The upper conductor of a vacuum interrupter holds the fixed contact, passes through the end cap and meets the pole's terminal outside. From the back of the contact, which has a 14 mm socket 3 mm deep, the cap's outer face lies at 77.1 mm and has a 30 mm hole, cap and inner shield being 1.8 mm thick together; the terminal's flat lies at 102.5 mm, and an M10 screw from beyond it reaches 21 mm down, in a resin bore 38 mm wide. It carries 630 A, 16 kA for 1 s and 1.85 kN of contact force, is joined to contact and cap in a vacuum furnace, and must stay gas-free inside; 4,500 are needed each year.

Furnace and vacuum rule out ordinary copper, whose oxygen would make trouble in both, so this is oxygen-free bar, turned in one piece.

The shank is 22 mm: 380 mm², so 1.7 A/mm² in service. A fault of 16 kA makes 42 A/mm² and warms it by roughly 9 K in a second. Brazing leaves the copper soft, but 1.85 kN on 380 mm² is only 5 MPa.

A 3 mm collar of 29.9 mm passes through cap and shield and centres both. Above it the head widens to 36.5 mm. Its shoulder lies on the cap's outer face, giving a braze ring over 3 mm wide that seals the vacuum.

The head ends flat against the terminal, which takes the contact force, with a broad joint for current and heat. Its M10 thread is 26 mm deep, so the screw engages 21 mm, over two diameters, as soft copper needs. Only the head is silvered, after brazing.

The model, in build123d:

```python
"""Fixed stem."""

from functools import cache
from math import radians, sin, tan
from build123d import *

CENTRE = (0, 0)
RUN = 0.05
ARM_RISE = 275
LOWER_ARM = 180
CONTACT_GAP = 9
UPPER_ARM = LOWER_ARM + ARM_RISE
TERMINAL_FLAT = 10
BOTTLE_MID = 330
CERAMIC = (80, 68, 75)
T_SCREEN = 0.61
CAP_H = 14
CAP_HOLE = 30
CERAMIC_END = T_SCREEN + CERAMIC[2]
BOTTLE_END = CERAMIC_END + CAP_H
CONTACT_T = 8
CONTACT_SPIGOT = (14, 3)
STEM_D = 22
STEM_HEAD_D = 36.5
THROUGH = 1000


def outline(*corners):
    """A face within corners (u, v) or (u, v, radius)."""
    turns = []
    for before, corner, after in zip(corners[-1:] + corners[:-1], corners, corners[1:] + corners[:1]):
        point = Vector(corner[:2])
        if len(corner) == 2 or not corner[2]:
            turns.append([point])
            continue
        back, on = (Vector(before[:2]) - point).normalized(), (Vector(after[:2]) - point).normalized()
        half = radians(back.get_angle(on)) / 2
        run, rise = corner[2] / tan(half), corner[2] / sin(half) - corner[2]
        turns.append([point + back * run, point + (back + on).normalized() * rise, point + on * run])
    edges = []
    for turn, following in zip(turns, turns[1:] + turns[:1]):
        if len(turn) == 3:
            edges.append(Edge.make_three_point_arc(*turn))
        if (following[0] - turn[-1]).length > 1e-6:
            edges.append(Edge.make_line(turn[-1], following[0]))
    return Face(Wire(edges))


def disc(diameter, centre=CENTRE):
    return Face(Wire.make_circle(diameter / 2, Plane((*centre, 0))))


def pad(faces, start, end, plane=Plane.XY, mode=Mode.ADD):
    """Sketches faces on a main plane and extrudes them between two values of the third coordinate."""
    way = Vector([abs(value) for value in plane.z_dir])
    with BuildSketch(Plane(way * min(start, end), plane.x_dir, plane.z_dir)) as profile:
        for face in faces if isinstance(faces, list) else [faces]:
            add(face)
    extrude(profile.sketch, abs(end - start), dir=way, mode=mode)


def pocket(faces, start=-THROUGH, end=THROUGH, plane=Plane.XY):
    pad(faces, start, end, plane, Mode.SUBTRACT)


def drill(diameter, centres=(CENTRE,), start=-THROUGH, end=THROUGH, plane=Plane.XY):
    pocket(Sketch([disc(diameter, centre) for centre in centres]), start, end, plane)


def spin(face, mode=Mode.ADD, plane=Plane.XZ):
    """Revolves a section in (radius, height) about the plane's upright axis."""
    with BuildSketch(plane) as profile:
        add(face)
    revolve(profile.sketch, Axis(plane.origin, plane.y_dir), mode=mode)


def steps(start, *rounds, bore=0, edge=0.5, lead=0, root=0):
    """The section of a turned piece from height start: rounds are (diameter, up to height).

    Both ends are chamfered, the bore by lead; high shoulders have the radius root at their foot.
    """
    corners, height, sizes = [], start, [0, *[diameter for diameter, _ in rounds], 0]
    for (diameter, end), before, after in zip(rounds, sizes, sizes[2:]):
        corners += [(diameter / 2, z, root * (beside > diameter + 4 * root)) for z, beside in ((height, before), (end, after))]
        height = end
    first, last = corners[0][0], corners[-1][0]
    if edge:
        corners = [(first - edge, start), (first, start + edge), *corners[1:-1], (last, height - edge), (last - edge, height)]
    return outline((bore / 2 + lead, start), *corners, (bore / 2 + lead, height), *[(bore / 2, height - lead), (bore / 2, start + lead)] * bool(lead))


@cache
def make_fixed_stem():
    """z = 0 is the back of its contact."""
    start = CONTACT_GAP / 2 + CONTACT_T
    cap, top = BOTTLE_END - start, UPPER_ARM - TERMINAL_FLAT - BOTTLE_MID - start
    with BuildPart() as stem:
        spin(steps(-CONTACT_SPIGOT[1], (CONTACT_SPIGOT[0] - RUN, 0), (STEM_D, cap - 3), (CAP_HOLE - 2 * RUN, cap), (STEM_HEAD_D, top)))
        drill(10, start=top - 26)
    return stem.part


result = make_fixed_stem()
```
